- The upper of two spinning discs that break spray liquid into drops under a drone.
- Datum: the shoulder of a motor shaft that points down, about 11 degrees off vertical. Below it the shaft is 6 mm in diameter with a flat 2.5 mm from its axis.
- The lower disc seats 5 mm below the shoulder, and a nut clamps both. Its ring of teeth begins 47 mm from the axis and rises to the shoulder's level.
- Liquid falls from a fixed pipe with a 7.3 mm mouth, centred 30 mm from the axis. The pipe ends 3 mm above the shoulder.
- Up to 14,000 rpm, with 0.15 N m from the motor.
- All common crop chemicals.
- 60,000 a year.

The liquid must be caught, brought up to speed and thrown evenly at the teeth. A flat disc alone would let it slip, so 24 radial vanes, 3 mm high and 1.2 mm wide, stand on the upper face. They start 24 mm from the axis, inside the inner edge of the falling jet, so the jet lands among them.

The disc is 84 mm across, which leaves 5 mm to the teeth. It is 2 mm thick, and a 12 mm boss rises 3 mm more to fill the 5 mm between the shoulder and the lower disc. The bore copies the shaft's flat, with 0.05 mm of play, so the drive doesn't rest on the nut's friction.

I mould it in glass-filled polypropylene, which stands up to crop chemicals. The rim runs at 62 m/s, and the stress at the bore is about 0.84 x 1,130 x 62² = 3.6 MPa. The disc, boss and vanes draft by 1 degree, so a plain two-part mould makes it.

CAD program (CadQuery, mm):

```python
"""Inner disc. z points down along the shaft, from the disc's upper face, which lies 3 mm below the shaft's shoulder."""

import math
import cadquery as cq

INNER_DISC_D = 84
VANES = 24
DRAFT = 1

VANE_INNER = 24
VANE_OUTER = INNER_DISC_D / 2 - 1

BORE_R = 6.1 / 2
FLAT = 2.55
FLAT_HALF = math.sqrt(BORE_R**2 - FLAT**2)

# The YX plane faces -z, so the disc, hub and vanes narrow towards -z.
disc = cq.Workplane("YX", origin=(0, 0, 2)).circle(INNER_DISC_D / 2).extrude(2, taper=DRAFT)

hub = cq.Workplane("YX", origin=(0, 0, 1)).circle(12 / 2).extrude(4, taper=DRAFT)

vanes = (
    cq.Workplane("YX", origin=(0, 0, 1))
    .polarArray((VANE_INNER + VANE_OUTER) / 2, 0, 360, VANES)
    .rect(VANE_OUTER - VANE_INNER, 1.2)
    .extrude(4, taper=DRAFT)
)

# D-shaped bore, with its flat on +x
bore = (
    cq.Workplane("XY", origin=(0, 0, -3))
    .moveTo(FLAT, -FLAT_HALF)
    .lineTo(FLAT, FLAT_HALF)
    .threePointArc((-BORE_R, 0), (FLAT, -FLAT_HALF))
    .close()
    .extrude(5)
)

result = disc.union(hub).union(vanes).cut(bore)
```
